- This gear turns the drive of a toy car's motor through a right angle and passes it on to a spur gear.
- It spins at about 3,070 rpm on a fixed steel pin of 1.5 mm, the z axis. The motor's axis crosses it at z = 0.
- Motor pinion: acetal, 8 teeth, module 0.5, 5.35 across its tips, lying between 5.75 and 9.75 from the pin. One turn here takes 3.125 of the motor.
- Driven gear: acetal, 36 teeth, module 0.5, axis 11.25 away, from z = -1.1 to 1.4.
- Below: a fixed ring, 9.4 to 11.4 across, its top at z = -4.15.
- Beside: a fixed collar round the driven gear's axis, 7.7 across, its top at z = -1.2.
- Above: another gear on the same pin, its flat back at z = 3.1, needs something to run on.
- Torque with the wheel stalled: 5.2 N mm. Light grease.
- Yearly need: 40,000.

Both mating gears are acetal, so this one is nylon, PA6, to pair unlike plastics. It is injection moulded with both sets of teeth on one side of the parting and a flat back for the gate.

The ratio asks for 25 crown teeth. They stand between radii of 6 and 7.1 mm, within the motor pinion's length, from z = -2.9 to -1.7. That leaves 0.6 mm under the driven gear, which overlaps them. The disc that carries them, 7.2 mm in radius, clears the fixed collar by 0.2. Their section changes along the radius to follow the pinion's rolling.

The 11.25 mm centre distance fixes nine teeth for the second set. They are 3.3 mm long, so they overlap the 2.5 mm driven gear at both ends.

The tooth force acts about 6.5 mm off the pin and tries to tip the gear. The flat back runs 0.05 above the fixed ring, which stops that. A collar of 3.2 mm on top ends at z = 3.0 and carries the next gear with 0.1 of play. The bore is 1.65 mm.

The part in CadQuery (millimetres):

```python
"""Crown gear."""

import math
import cadquery as cq

DRAFT = 0.6  # on moulded walls, degrees
LEAD_IN = 0.3
PRESSURE, THINNING, TIP_ROOM, ROOT_FILLET = 20, 0.05, 0.3, 0.3  # each mesh has 0.1 of backlash; tip room and root radius in modules
STAGES = [(8, 25), (9, 36), (17, 28), (9, 21)]  # pinion and wheel of each mesh, 48 to 1 in all
MODULES = [0.5, 0.5, 0.5, 0.75]
SHIFTS = [0.4, 0.4, 0.15, 0.35]  # on the pinions; each wheel takes the opposite
ADDENDA = [(0.95, 1), (0.95, 1.2), (1.05, 1.1), (1, 1.1)]  # long teeth stay in mesh when the load parts the gears by their play
PIN_PLAY = 0.15
END_PLAY = 0.1
PIN_D = 1.5
CROWN_R = (6, 7.1)
CROWN_Z = (-4.1, -2.9, -1.7, 1.6)  # underside, tooth roots, tooth tips, top of its pinion
THIRD_Z = (3.1, 4.8, 8)  # the next gear on the pin: its wheel from and to, top of its pinion
THIRD_SEAT = 3.2


def lean(height, angle=DRAFT):
    return abs(height) * math.tan(math.radians(angle))


def post(d, foot, tip):
    """A drafted round post: d across at its tip."""
    return cq.Workplane(obj=cq.Solid.makeCone(d / 2 + lean(tip - foot), d / 2, tip - foot, cq.Vector(0, 0, foot)))


def lead_in(d, z):
    """The cutter that chamfers the mouth of a bore that runs upward from z."""
    return cq.Workplane(obj=cq.Solid.makeCone(d / 2 + LEAD_IN, d / 2 - LEAD_IN, 2 * LEAD_IN, cq.Vector(0, 0, z)))


def involute(angle):
    return math.tan(angle) - angle


def half_tooth(module, teeth, shift, r):
    """Half the angle that a tooth takes at radius r."""
    alpha, pitch_r = math.radians(PRESSURE), module * teeth / 2
    thick = module * (math.pi / 2 + 2 * shift * math.tan(alpha)) - THINNING
    return thick / (2 * pitch_r) + involute(alpha) - involute(math.acos(min(1, pitch_r * math.cos(alpha) / r)))


def spur(stage, z0, z1):
    """Involute pinion with rounded roots, from z0 to z1; a tooth points to +x."""
    module, teeth, shift = MODULES[stage], STAGES[stage][0], SHIFTS[stage]
    pitch_r = module * teeth / 2
    root, tip = pitch_r + module * (shift - ADDENDA[stage][1] - TIP_ROOM), pitch_r + module * (shift + ADDENDA[stage][0])
    base = pitch_r * math.cos(math.radians(PRESSURE))
    middle = (base + tip) / 2

    def at(k, side, r):
        a = 2 * math.pi * k / teeth + side * half_tooth(module, teeth, shift, r)
        return r * math.cos(a), r * math.sin(a)

    outline = cq.Workplane("XY", origin=(0, 0, z0)).moveTo(*at(0, -1, root))
    for k in range(teeth):
        if k > 0:
            outline = outline.lineTo(*at(k, -1, root))
        outline = (
            outline.lineTo(*at(k, -1, base))
            .threePointArc(at(k, -1, middle), at(k, -1, tip))
            .lineTo(*at(k, 1, tip))
            .threePointArc(at(k, 1, middle), at(k, 1, base))
            .lineTo(*at(k, 1, root))
        )
    return (
        outline.close()
        .extrude(z1 - z0)
        .edges("|Z")
        .filter(lambda e: math.hypot(e.Center().x, e.Center().y) < root + 0.001)
        .fillet(module * ROOT_FILLET)
    )


def crown_tooth(r):
    """Section of a face gear's tooth at radius r: the rack that rolls with the pinion there."""
    small, large = STAGES[0]
    rolling = r * small / large
    slope = math.tan(math.acos(MODULES[0] * small / 2 * math.cos(math.radians(PRESSURE)) / rolling))
    half = math.pi * r / large - rolling * half_tooth(MODULES[0], small, SHIFTS[0], rolling) - THINNING
    foot, tip = CROWN_Z[1] - 0.1, CROWN_Z[2]
    low, high = (half - (z + rolling) * slope for z in (foot, tip))
    points = [(r, -low, foot), (r, low, foot), (r, high, tip), (r, -high, tip)]
    return cq.Wire.makePolygon([cq.Vector(*p) for p in points], close=True)


teeth = STAGES[0][1]
tooth = cq.Solid.makeLoft([crown_tooth(r) for r in CROWN_R], True)
ring = [
    tooth.moved(cq.Location(cq.Vector(0, 0, 0), cq.Vector(0, 0, 1), 180 + (k + 0.5) * 360 / teeth))  # a gap faces the motor
    for k in range(teeth)
]
disc = cq.Workplane("XY", origin=(0, 0, CROWN_Z[0])).circle(CROWN_R[1] + 0.1).extrude(CROWN_Z[1] - CROWN_Z[0])

crown = (
    cq.Workplane(obj=disc.val().fuse(*ring).clean())
    .union(post(6.2, CROWN_Z[1], CROWN_Z[2]))
    .union(spur(1, CROWN_Z[2], CROWN_Z[3]))
    .union(post(THIRD_SEAT, CROWN_Z[3], THIRD_Z[0] - END_PLAY))
    .faces(">Z")
    .workplane(origin=(0, 0, 0))
    .hole(PIN_D + PIN_PLAY)
    .cut(lead_in(PIN_D + PIN_PLAY, CROWN_Z[0]))
)

result = crown
```
